Workpieces pass under the beam of a measuring bridge. The beam's hood needs a floor there, so that nobody reaches the carriage from below and no loose screw drops on to the work.

Datum, in mm: x from the base's left edge, y back from the legs' front, z from the floor.
- Legs: inner faces at x 160 and 2040, each with M5 threads at y 120 and 540, z 2490.
- Hood's rear panel: inside at y 600, lower edge at z 2630. Four M4 screws come through it from x 400 to 1800, z 2660.
- Carriage: its lowest edge sweeps past at z 2525, back to y 35. Behind y 50 nothing of it hangs below z 2616. The ram's rear face runs at y −15.
- Ram's slot: open from y −172 back to this floor, from x 160 to 1950.
- Nothing between the legs below z 2500, except flat against them.
- It moves with the bridge and bears only its own weight. 20 a year.

The floor spans 1,880 mm, and only its rear edge is held in between, so its shape has to make it stiff. It is one sheet of 3 mm aluminium 5052, laser-cut and folded, with an aluminium angle riveted on top.

The front edge must squeeze between z 2500 and the carriage at 2525. The rear edge meets the rear panel at 2630. So the sheet slopes up by about 12 degrees. Both long edges turn up: 17 mm at the front, which ends 5 mm below the carriage, and 50 mm at the rear, which lies against the rear panel. Slope and edges together stiffen the span, but not enough. The front edge with 100 mm of sheet has about 6,000 mm⁴ and carries 0.025 N/mm. Alone it would sag by about 2 mm if its ends are held stiffly and by 10 mm if they can turn, and only 0.9 mm is free above z 2500. So an aluminium angle 60 × 60 × 5, 1,850 mm long, runs along the top of the sheet, with its upright at y 80 and its flat leg running back. Thirteen 4 mm blind rivets hold it. The angle has about 199,000 mm⁴ and carries 0.03 N/mm of sheet and 0.015 N/mm of its own. Even if its ends can turn and the sheet doesn't help, it sags by 0.5 mm, and the front edge, further from the held rear edge, by 0.6 mm. The angle stays 37 mm below the carriage.

At each end a cheek folds down flat against the leg, with two 5.5 mm holes for the M5 screws. The cheeks stop 12 mm short of the long edges, so no two bends run into each other. The floor measures 1,877 mm over its cheeks. At 1,880 mm, just as much as the gap between the legs, paint or a small error would keep it out. Shims at the M5 screws fill the 1.5 mm at each end, and thinner ones serve where the floor comes out longer.

The rear screws come from outside, where no nut can be held. Four M4 rivet nuts in the rear edge take them.

The ram's slot in front of the floor stays open, 174 mm wide. There a hand can still reach the carriage and a loose screw can still drop, so the slot needs a guard of its own. The model still lacks the slot's guard, and leaves room for the shims but doesn't draw them.

CAD program (CadQuery, mm):

```python
"""Hood floor."""

import math
import cadquery as cq

PLATE = 20
LEG_TOP = 2500
MAIN_LEG_X = (2040, 2500)
LEFT_LEG_X = (-90, 160)
RIVET_NUT = (6.1, 10)  # M4, where a wall is too thin for a thread
UNDER_T = 3
UNDER_SHIM = (5.5, 15, 1.5)  # bore, outside, thickness; between cheek and leg, so that the floor goes in
UNDER_ANGLE, UNDER_ANGLE_L, UNDER_ANGLE_Y = (60, 60, 5), 1850, 80  # leg, leg, wall; it keeps the front edge from sagging
UNDER_RIVET = 4.1  # for blind rivets of 4
HOOD_UNDER = [(5, LEG_TOP + 20), (5, LEG_TOP + 3), (597, 2630), (597, 2680)]
CAP_Z = (LEG_TOP - PLATE, LEG_TOP)
CLEARANCE = {3: 3.2, 4: 4.5, 5: 5.5, 6: 6.6, 8: 9, 10: 11, 12: 13.5}


def spread(first, last, count):
    return [round(first + (last - first) * k / (count - 1), 1) for k in range(count)]


def bend_radius(t):
    return 1.25 * t


def on_line(a, b, u):
    """The point of the line from a to b whose first coordinate is u."""
    return (u, a[1] + (b[1] - a[1]) * (u - a[0]) / (b[0] - a[0]))


span = (LEFT_LEG_X[1] + UNDER_SHIM[2], MAIN_LEG_X[0] - UNDER_SHIM[2])
width, middle = span[1] - span[0], sum(span) / 2
lip_top, front, rear, back_top = HOOD_UNDER
a, b = (on_line(front, rear, y) for y in (front[0] + 12, rear[0] - 12))
slope = math.atan2(rear[1] - front[1], rear[0] - front[0])
r = bend_radius(UNDER_T)
outer = r + UNDER_T

# The sheet lies under the slope, between the bends of its cheeks
drop = UNDER_T / math.cos(slope)
low_front, low_rear = (
    (y, on_line(front, rear, y)[1] - drop) for y in (front[0] - UNDER_T, rear[0] + UNDER_T)
)
floor = (
    cq.Workplane("YZ", origin=(span[0] + outer, 0, 0))
    .polyline([
        lip_top, front, rear, back_top,
        (low_rear[0], back_top[1]), low_rear, low_front, (low_front[0], lip_top[1]),
    ])
    .close()
    .extrude(width - 2 * outer)
)
for corners, radius in (((front, rear), r), ((low_front, low_rear), outer)):
    for corner in corners:
        floor = floor.edges(cq.selectors.NearestToPointSelector((middle, *corner))).fillet(radius)

# The lip and the back run over the full width above their bends
lip_z = front[1] + r * math.tan((math.pi / 2 + slope) / 2)
back_z = rear[1] + r * math.tan((math.pi / 2 - slope) / 2)
for y, low, high in ((low_front[0], lip_z, lip_top[1]), (rear[0], back_z, back_top[1])):
    floor = floor.union(
        cq.Workplane("XY", origin=(span[0], y, low)).box(width, UNDER_T, high - low, centered=False)
    )

# The cheeks hang down inside the legs
bend_start = on_line(front, rear, a[0] - outer * math.sin(slope))
bend_plane = cq.Plane(
    origin=(span[0], *bend_start), xDir=(1, 0, 0), normal=(0, math.cos(slope), math.sin(slope))
)
k = math.sqrt(0.5)
bend = (
    cq.Workplane(bend_plane)
    .moveTo(outer, 0)
    .threePointArc((outer - outer * k, outer - outer * k), (0, outer))
    .lineTo(UNDER_T, outer)
    .threePointArc((outer - r * k, outer - r * k), (outer, UNDER_T))
    .close()
    .extrude((b[0] - a[0]) / math.cos(slope))
)
cheek_drop = outer / math.cos(slope)
cheek = (
    cq.Workplane("YZ", origin=(span[0], 0, 0))
    .polyline([
        (a[0], a[1] - cheek_drop), (b[0], b[1] - cheek_drop),
        (b[0], CAP_Z[0] - 5), (a[0], CAP_Z[0] - 5),
    ])
    .close()
    .extrude(UNDER_T)
    .union(bend)
)
floor = floor.union(cheek).union(cheek.mirror("YZ", (middle, 0, 0)))

# Screws through the cheeks into the legs
floor = floor.cut(
    cq.Workplane("YZ", origin=(span[0] - 1, 0, 0))
    .pushPoints([(y, LEG_TOP - PLATE / 2) for y in (120, 540)])
    .circle(CLEARANCE[5] / 2)
    .extrude(width + 2)
)

# Rivet nuts in the back
floor = floor.cut(
    cq.Workplane("XZ", origin=(0, rear[0] + UNDER_T, 0))
    .pushPoints([(x, 2660) for x in spread(400, 1800, 4)])
    .circle(RIVET_NUT[0] / 2)
    .extrude(UNDER_T)
)

# The angle's corner on the sheet: x along it, y up the slope, z away from the sheet
corner = cq.Plane(
    origin=(middle, *on_line(front, rear, UNDER_ANGLE_Y)),
    xDir=(1, 0, 0),
    normal=(0, -math.sin(slope), math.cos(slope)),
)
# the angle is drawn as one with the sheet, and its rivets are left off
for leg in ((UNDER_ANGLE[0], UNDER_ANGLE[2]), (UNDER_ANGLE[2], UNDER_ANGLE[1])):
    floor = floor.union(cq.Workplane(corner).box(UNDER_ANGLE_L, *leg, centered=(True, False, False)))
floor = floor.cut(
    cq.Workplane(corner)
    .workplane(offset=UNDER_ANGLE[2])
    .pushPoints([(x, 35) for x in spread(-900, 900, 13)])
    .circle(UNDER_RIVET / 2)
    .extrude(-(UNDER_ANGLE[2] + UNDER_T))
)

result = floor
```
